- One side's landing leg for a 94 kg cargo drone, front and rear in one. It must be quick to replace after a bad landing.
- Datum: the ground is z = 0, the aircraft's middle is x = y = 0, and x points outward.
- Top: two upright sockets, 30.25 mm bore, at x = 182, y = ±296. They are open from z = 490 to their floors at z = 530, and an M5 bolt crosses each along y at z = 508.
- Ground: two rubber feet, 48 mm outside and 29.6 mm bore, centred on x = 283, y = ±294.
- Cross braces to the other side are clamped on at x = 274, y = ±188, z = 67, each with an M4 screw through the leg.
- Load: 230 N a foot at rest, and touchdown at 0.5 m/s on rough ground.
- 600 a year.

A single bent tube replaces two legs and a runner, and comes off with its bolts. The sockets and feet call for 30 mm outside; I take a 1.5 mm wall in 6061, bent soft and aged to T6 afterwards.

From each socket the tube runs outward to x = 250, y = ±418, turns at a knee and comes back to the foot. At rest the foot stands about 128 mm from that knee, so 230 N makes 29 N·m, or 32 MPa. The rest of the strength is there for landings. A harder one bends the tube, which is the cheap part to lose.

Between the feet the tube arches to z = 143. Its underside is then 128 mm off the ground, so the middle clears stones.

All ten bends share one 60 mm radius, twice the diameter, so one die makes them. At least 48 mm of straight tube lies between bends for the clamp. Cross holes take the M5 and M4 screws.

The part in CadQuery (millimetres):

```python
"""Skid."""

import math
import cadquery as cq

ARM_Z = 570
RAIL_H = 70
RAIL_BOTTOM = ARM_Z - RAIL_H / 2
SKID_D, SKID_WALL, SKID_BEND = 30, 1.5, 60
LEG_X, LEG_Y, TRACK, FOOT_D = 182, 296, 283, 48
SKID_HALF = [(LEG_X, LEG_Y, RAIL_BOTTOM - 5), (LEG_X, LEG_Y, 462), (250, 418, 130), (TRACK, 392, FOOT_D / 2), (TRACK, 231, FOOT_D / 2), (259, 113, 143)]
BRACE_Y = 188
BRACKET_PIN = 27
SKID = [cq.Vector(x, -y, z) for x, y, z in SKID_HALF] + [cq.Vector(*p) for p in reversed(SKID_HALF)]


def tee(sx, sy):
    """Where the brace meets the skid: x runs in along the brace."""
    low, high = (cq.Vector(sx * x, sy * y, z) for x, y, z in SKID_HALF[4:])
    centre = high + (low - high) * ((sy * BRACE_Y - high.y) / (low.y - high.y))
    inward = cq.Vector(-sx, 0, 0)
    return cq.Plane(centre, inward, inward.cross(low - high))


edges = []
start = SKID[0]
for before, corner, after in zip(SKID, SKID[1:], SKID[2:]):
    into, out = (corner - before).normalized(), (after - corner).normalized()
    cut = SKID_BEND * math.tan(into.getAngle(out) / 2)
    bend_start, bend_end = corner - into * cut, corner + out * cut
    edges.append(cq.Edge.makeLine(start, bend_start))
    edges.append(cq.Edge.makeTangentArc(bend_start, into, bend_end))
    start = bend_end
edges.append(cq.Edge.makeLine(start, SKID[-1]))
path = cq.Wire.assembleEdges(edges)

part = (
    cq.Workplane("XY", origin=SKID[0].toTuple())
    .circle(SKID_D / 2)
    .circle(SKID_D / 2 - SKID_WALL)
    .sweep(path)
)
pins = (
    cq.Workplane("XZ")
    .moveTo(LEG_X, RAIL_BOTTOM - BRACKET_PIN)
    .circle(2.6)
    .extrude(LEG_Y + SKID_D, both=True)
)
part = part.cut(pins)
for sy in (1, -1):
    part = part.cut(cq.Workplane(tee(1, sy)).circle(2.1).extrude(SKID_D / 2 + 1, both=True))

result = part
```
